We need the cylinder body of a pneumatic handling module, 1,500 a year. A 16 mm piston runs in it at up to 8 bar, from z = -3.8 to z = 108.4 mm, with z = 0 at the rear seating face and the front seating face at z = 96. Both neighbours have 20 mm locating bores, and each traps the rim of a cushion ring against the body's end; four notches, 2 mm wide, let air through the rim. At the front, air arrives from outside the body at z = 107.8 and must reach the bore. Four M4 screws enter each face at x = ±14, y = ±9.5, up to 11.4 mm deep. An air passage joins the faces at x = -11.6, y = 14.2, sealed by 3 x 1 O-rings in the neighbours. The front neighbour is 38 mm square. The sides take M5 slot nuts, and the top takes two T-slot 8 switches that sense a magnet in the piston.

Slots, screw cores and air passage all have one section from end to end, so I extrude the body in 6063-T6, which also lets the magnet's field through. The profile is 38 mm square, like its neighbour. The switch slots leave at least 2.7 mm of wall over the bore.

A spigot is turned on each end, 3.8 mm long at the rear and 12.4 mm at the front, so that the bore runs its full 112.2 mm. Each is 19.96 mm across and has an O-ring groove. The wall under a groove is 1.2 mm, which 8 bar loads with about 5 MPa. The last 2.5 mm of the front spigot are reduced to 18.4 mm, and air passes round this tip and through the notches in the cushion ring's rim to the bore.

The 3.3 mm screw cores come with the profile, and are tapped M4 for 14 mm at each end. The bore has 0.5 mm chamfers to lead the piston seals in.

CAD program (CadQuery, mm):

```python
"""Barrel."""

import cadquery as cq

BORE = 16
BODY_W = 38
EDGE, LEAD = 0.3, 0.5  # broken edges, lead-in chamfers
PITCH = {2: 0.4, 3: 0.5, 4: 0.7, 5: 0.8, 8: 1, 22: 1.5}
GLAND_DEPTH = 0.78
GLAND_W = 1.4
BARREL_L = 96
CORNER, TOP_RECESS_W, TOP_RECESS_DEPTH = 5, 20.4, 2
SENSOR_X, SENSOR_NECK, SENSOR_W, SENSOR_LIP, SENSOR_DEPTH = 4.55, 5.3, 6.7, 3.3, 6.3  # T-slot 8 for cylinder switches
SLOT_NECK, SLOT_LIP, SLOT_W, SLOT_WALL, SLOT_DEPTH, SLOT_FLOOR = 5.2, 1.4, 10.6, 3.6, 6.4, 5  # for M5 slot nuts
BODY_SCREWS = [(x, y) for x in (-14, 14) for y in (-9.5, 9.5)]
BODY_THREAD = 14
PASSAGE = (-11.6, 14.2)
PASSAGE_D = 3
SPIGOT_D, SPIGOT_PLAY, SPIGOT_REAR, SPIGOT_FRONT, SPIGOT_GLAND = 20, 0.04, 3.8, 12.4, 1
SPIGOT_TIP_D, SPIGOT_TIP_L = 18.4, 2.5  # air passes round the tip


def turned(profile):
    """Revolves a closed profile of (diameter, z) corners about the z axis."""
    return cq.Workplane("XZ").polyline([(d / 2, z) for d, z in profile]).close().revolve(360, (0, 0), (0, 1))


def mirrored(half):
    return half + [(-x, y) for x, y in reversed(half)]


def barrel_outline():
    a = BODY_W / 2
    floor = a - TOP_RECESS_DEPTH
    side = [(a, -SLOT_NECK / 2), (a - SLOT_LIP, -SLOT_NECK / 2), (a - SLOT_LIP, -SLOT_W / 2), (a - SLOT_WALL, -SLOT_W / 2), (a - SLOT_DEPTH, -SLOT_FLOOR / 2)]
    sensor = [(SENSOR_NECK / 2 + LEAD, floor), (SENSOR_NECK / 2, floor - LEAD), (SENSOR_NECK / 2, floor - SENSOR_LIP), (SENSOR_W / 2, floor - SENSOR_LIP - 0.4), (SENSOR_W / 2, floor - SENSOR_DEPTH)]
    return mirrored([(a - CORNER, -a), (a, CORNER - a), *side, *[(x, -y) for x, y in reversed(side)], (a, a - CORNER), (a - CORNER, a),
                     (TOP_RECESS_W / 2, a), (TOP_RECESS_W / 2, floor), *[(SENSOR_X + x, y) for x, y in mirrored(sensor)]])


BARREL_ENDS = (-SPIGOT_REAR, BARREL_L + SPIGOT_FRONT)
BARREL_GLANDS = (-SPIGOT_GLAND - GLAND_W, BARREL_L + SPIGOT_GLAND)
SPIGOTS = [(0, BARREL_ENDS[0]), (SPIGOT_D - SPIGOT_PLAY - 2 * EDGE, BARREL_ENDS[0]), (SPIGOT_D - SPIGOT_PLAY, BARREL_ENDS[0] + EDGE),
           (SPIGOT_D - SPIGOT_PLAY, BARREL_ENDS[1] - SPIGOT_TIP_L - 1), (SPIGOT_TIP_D, BARREL_ENDS[1] - SPIGOT_TIP_L),
           (SPIGOT_TIP_D, BARREL_ENDS[1]), (0, BARREL_ENDS[1])]
BARREL_IN = [(0, BARREL_ENDS[0]), (BORE + 2 * LEAD, BARREL_ENDS[0]), (BORE, BARREL_ENDS[0] + LEAD),
             (BORE, BARREL_ENDS[1] - LEAD), (BORE + 2 * LEAD, BARREL_ENDS[1]), (0, BARREL_ENDS[1])]

piece = (
    cq.Workplane("XY")
    .polyline(barrel_outline()).close()
    .pushPoints(BODY_SCREWS).circle((4 - PITCH[4]) / 2)
    .pushPoints([PASSAGE]).circle(PASSAGE_D / 2)
    .extrude(BARREL_L)
    .union(turned(SPIGOTS))
    .cut(turned(BARREL_IN))
)
for z in BARREL_GLANDS:
    piece = piece.cut(
        cq.Workplane("XY").workplane(offset=z)
        .circle(SPIGOT_D / 2).circle(SPIGOT_D / 2 - GLAND_DEPTH).extrude(GLAND_W)
    )
for z, depth in ((0, BODY_THREAD), (BARREL_L, -BODY_THREAD)):
    piece = piece.cut(cq.Workplane("XY").workplane(offset=z).pushPoints(BODY_SCREWS).circle(4 / 2).extrude(depth))

result = piece
```
